A crate gripper has a plate at each end that carries its hooks. Under load these two end plates want to tip toward each other. We need a rib that ties them together over the top; two stand side by side.

Datum: the plates' upper face, at the gripper's middle.
- Each end plate is 10 mm thick and has a 5.5 mm hole at 200 mm from the middle, open from below.
- The second rib stands 12 mm away. Tubes, 12 outside and 5.5 inside, keep the two apart at 110 mm either side of the middle, 60.5 up.
- An electrical module with its plug sits underneath: leave 55 mm of height out to 85 either side.
- Stay below 95 mm, as a box on the robot's wrist swings past 98 mm up, and within 225 of the middle.

Allow 25 Nm of bending on one rib. Every gram comes off the payload. 2,000 a year.

Weight and the module underneath call for a slim arch. I cut it by laser from 10 mm 6061-T6, then brush it. It rises to 92 mm and leaves 74 in the middle and about 60 at the module's ends.

The band is 18 mm deep, and 17.4 where it meets the feet. Bending is the same all along, so 25 Nm gives 25,000 / (10 x 18² / 6) = 46 MPa, 48 at the tubes' holes and 49 by the feet, well below the alloy's yield.

The feet are 24 mm wide, centred at 200. Each is tapped M5, 17 deep, from below, so screws come up through the end plates and no flange is needed. The 10 mm sheet leaves 2.5 mm beside the thread.

For the tubes, one hole is drilled 5.5 and the other tapped M5. Turned end for end, the second rib offers a thread opposite each plain hole. One part serves both places, without nuts.

The model, in CadQuery:

```python
"""Gripper rib, drawn lying flat: x from the gripper's middle, y up from the plates' upper face, z through the sheet."""

import math
import cadquery as cq

DRILL_POINT = 140
PITCH = {3: 0.5, 4: 0.7, 5: 0.8, 6: 1, 8: 1.25, 10: 1.5, 12: 1.75, 16: 2, 20: 2.5}
CLEARANCE = {3: 3.4, 4: 4.5, 5: 5.5, 6: 6.6, 8: 9, 10: 11, 12: 13.5, 16: 17.5, 20: 24}
RIB = [(-212, 0), (-188, 0), (-188, 24), (-44, 74), (44, 74), (188, 24), (188, 0), (212, 0), (212, 34), (48, 92), (-48, 92), (-212, 34)]
RIB_SHEET = 10
RIB_FEET = 200
RIB_SPACERS = (110, 60.5)


def pilot_drill(d, depth):
    """Diameter and depth of the drill that goes before a tap."""
    return round(d - PITCH[d] + 0.01, 1), depth + 3 * PITCH[d]


def tapped_foot(x, d, depth):
    """What the drill and the tap take away, from the foot's end face upward."""
    drill, drilled = pilot_drill(d, depth)
    tip = drill / 2 / math.tan(math.radians(DRILL_POINT / 2))
    return (
        cq.Workplane("XY", origin=(x, 0, RIB_SHEET / 2))
        .polyline([(0, 0), (d / 2, 0), (d / 2, depth), (drill / 2, depth), (drill / 2, drilled), (0, drilled + tip)])
        .close()
        .revolve(360, (0, 0), (0, 1))
    )


rib = cq.Workplane("XY").polyline(RIB).close().extrude(RIB_SHEET).edges("|Z").fillet(3)

for s in (-1, 1):
    rib = rib.cut(tapped_foot(s * RIB_FEET, 5, 17))

# the ribs stand back to back, and each screws into the other
rib = (
    rib.faces(">Z").workplane(origin=(0, 0, RIB_SHEET))
    .pushPoints([RIB_SPACERS])
    .hole(CLEARANCE[5])
)
rib = (
    rib.faces(">Z").workplane(origin=(0, 0, RIB_SHEET))
    .pushPoints([(-RIB_SPACERS[0], RIB_SPACERS[1])])
    .hole(5)
)

result = rib
```
